On the side of a robot's hand a metal cover closes a belt room, and this gasket keeps oil mist and dust out of the joint. The cover's rim has a recess for it, 1 mm deep. The recess follows an oval round two centres 82.5 mm apart, from the edge of the belt room at a radius of 29.5 mm out to 34.5 mm. The cover itself seats metal to metal on a flat machined face, held by screws outside the recess. It comes off whenever the belt is changed. We need 1,500 a year.

Since the cover seats on metal, the recess alone sets how far the gasket is squeezed. Foam 1.5 mm thick in a 1 mm recess gives up a third of its thickness. It presses on both faces without holding the cover off its seat.

The oval runs from a radius of 30 mm to 34.3 mm. The 0.2 mm outside lets it drop into the recess, and the 0.5 mm inside keeps the squeezed edge out of the belt room. The remaining band, 4.3 mm wide, is unbroken, as the screws pass outside it.

A knife die cuts both outlines from sheet in one stroke. The closed loop has no joint that could leak.

CAD program (CadQuery, mm):

```python
"""Cover gasket."""

import cadquery as cq

BELT_CENTRES = 82.5
GASKET = 1.5
GASKET_RADII = (30, 34.3)


def oval(radius):
    """The outline of the belt's room, cover and gasket."""
    return (
        cq.Workplane("XY")
        .center(BELT_CENTRES / 2, 0)
        .slot2D(BELT_CENTRES + 2 * radius, 2 * radius)
    )


def make_gasket():
    return oval(GASKET_RADII[1]).extrude(GASKET).cut(oval(GASKET_RADII[0]).extrude(GASKET))


result = make_gasket()
```
